Heights are in millimetres above the arm on which a drone's motor stands. The motor's shaft runs in two bearings of 6 mm bore, from 0.5 to 5.5 and from 18.8 to 23.8, and must slide out of them for service. An M3 screw with a washer holds it under the lower one. A rubber ring of 5.5 mm bore, 1.5 thick and squeezed to 1.2, sits on the upper one and preloads both. The bell's cap has a 6.00 mm bore from 26.5 to 33.85 and stays on the shaft for good. Above it come a propeller hub with a 6 mm reamed bore to 46, a collar to 53 and an M6 lock nut (ISO 7040, up to 8 mm high) to 61, tightened to 2.1 kN. The propeller pulls up with 46 N at 8,600 rpm, and with 48 N on full packs; its torque goes straight from cap to hub. We need 4,000 a year.

Close diameters and hard journals settle the route: 420 stainless, turned soft, hardened, then ground in one holding so that all seats run true. Held at one end only, a shaft this slender would bend away from the wheel, so each end has a 60° centre: one 2 mm wide at the top, and at the bottom the M3 thread's mouth, opened to 3.6 mm.

The shaft is 61.5 mm long. Its journals are 5.99 mm, a sliding fit in the bearings. A collar of 8.4 mm, from 25 to 26.5 mm, does two jobs: its lower face squeezes the rubber ring to 1.2 mm, and its upper face stops the cap. Under it a 5.5 mm groove seats the ring; over it a second groove lets the cap lie flat.

In the cap the shaft is 6.03 mm, a 0.03 press. It then drops to 5.98, so that the propeller slides on and still centres. The M6 thread at the top bears 2.1 kN on 20 mm², 105 MPa. The shaft ends at 62, 1 mm above the highest nut, so that full thread passes right through: if it ended level with the nut, its 0.7 mm chamfer would still be inside. The lower end has an M3 thread 6.5 mm deep.

The part in CadQuery (millimetres):

```python
"""Motor shaft."""

import cadquery as cq

BEARING_W = 5
BEARING_Z = (0.5, 18.8)
TUBE_TOP = BEARING_Z[1] + BEARING_W
PRESS = 0.03
CAP_WEB_Z = 26.5
SEAT_Z = 34
SHAFT_D = 6
SHAFT_COLLAR = 8.4
SHAFT_TOP = 62  # 1 above the highest lock nut, so that the chamfer stands clear of it
CENTRE_D, CENTRE_PILOT_D, CENTRE_DEPTH = 2, 1, 2  # the top's centre, for grinding
MOUTH_D = 3.6  # the M3 thread's mouth is the lower centre
END_THREAD = 6.5
RELIEF_D = 5.5
RELIEF_W = 1.2
JOURNAL_D, HUB_SEAT_D = SHAFT_D - 0.01, SHAFT_D - 0.02  # sliding fits in the bearings (g6) and in the propeller's reamed bore
RING_SQUEEZED = 1.2
SHAFT_END, SHAFT_COLLAR_Z = BEARING_Z[0], TUBE_TOP + RING_SQUEEZED
SERRATION_BITE = 0.15

r, journal, seat, collar, relief, end = HUB_SEAT_D / 2, JOURNAL_D / 2, (SHAFT_D + PRESS) / 2, SHAFT_COLLAR / 2, RELIEF_D / 2, SHAFT_END
groove, step = SHAFT_COLLAR_Z - RELIEF_W, SEAT_Z - SERRATION_BITE
mouth, centre = (MOUTH_D / 2 - 1.5) * 3 ** 0.5, (CENTRE_D - CENTRE_PILOT_D) / 2 * 3 ** 0.5  # depths of the two 60 degree cones
shaft = (
    cq.Workplane("XZ")
    .polyline([(0, end + END_THREAD + 2.5), (1.25, end + END_THREAD + 1.75), (1.25, end + END_THREAD), (1.5, end + END_THREAD), (1.5, end + mouth), (MOUTH_D / 2, end),  # M3
               (journal - 0.3, end), (journal, end + 0.3), (journal, groove), (relief, groove), (relief, SHAFT_COLLAR_Z),  # in two 696 bearings
               (collar, SHAFT_COLLAR_Z), (collar, CAP_WEB_Z), (relief, CAP_WEB_Z), (relief, CAP_WEB_Z + RELIEF_W),
               (seat, CAP_WEB_Z + RELIEF_W), (seat, step), (r, step), (r, SHAFT_TOP - 0.7), (r - 0.7, SHAFT_TOP),  # M6
               (CENTRE_D / 2, SHAFT_TOP), (CENTRE_PILOT_D / 2, SHAFT_TOP - centre), (CENTRE_PILOT_D / 2, SHAFT_TOP - CENTRE_DEPTH),
               (0, SHAFT_TOP - CENTRE_DEPTH - 0.3)])
    .close()
    .revolve(360, (0, 0, 0), (0, 1, 0))
)

result = shaft
```
